Shear blades on a crusher's two jaws must pass each other with a gap of 0.4 mm, 0.2 on each side of the mid-plane. Each blade is 100 x 38 x 14 mm with corners of 7 mm, and lies in a milled pocket whose floor is 15.2 mm from that plane. The pocket is 0.1 mm longer than the blade at each end, with corners of 6.5 mm.

Three M10 screws, 31 mm apart on the blade's centre line, pull the blade to the floor. We want something between blade and floor that makes up the difference, and that a fitter can exchange when pockets vary or blades are reground. The cutting force runs along the floor into the pocket's wall. One per blade, 400 a year.

Taking 0.2 and the blade's 14 mm from 15.2 leaves 1.0 mm, so this is a flat sheet 1 mm thick. If a pocket comes out deeper or a blade is ground thinner, the fitter changes the sheet and nothing has to be machined.

It is only clamped, since the pocket's wall takes the cut, so plain DC01 cold-rolled sheet is strong enough, and its rolled thickness is even. Laser cutting suits a part whose thickness may vary from order to order.

I make it 99 x 37 mm, half a millimetre inside the blade all round, with corners of 7 mm. It can't ride up in the pocket's corners or stand out at the cutting edge. The three holes are 11 mm, so the screws pass freely and the blade alone sets their position. It is oiled, not painted, because paint would add to the gap.

The model, in CadQuery:

```python
"""Blade shim."""

import cadquery as cq

CLEAR = {8: 9, 10: 11, 12: 13.5, 14: 15.5, 16: 17.5}
BLADE_SIZE = (100, 38, 14)
BLADE_R = 7
SHIM_T = 1
BLADE_SCREW = 10
BLADE_PITCH = 31
BLADE_HOLES = [(k * BLADE_PITCH, 0) for k in (-1, 0, 1)]

shim = (
    cq.Workplane("XY")
    .rect(BLADE_SIZE[0] - 1, BLADE_SIZE[1] - 1)
    .extrude(SHIM_T)
    .edges("|Z")
    .fillet(BLADE_R)
    .faces(">Z")
    .workplane(origin=(0, 0, SHIM_T))
    .pushPoints(BLADE_HOLES)
    .hole(CLEAR[BLADE_SCREW])
)

result = shim
```
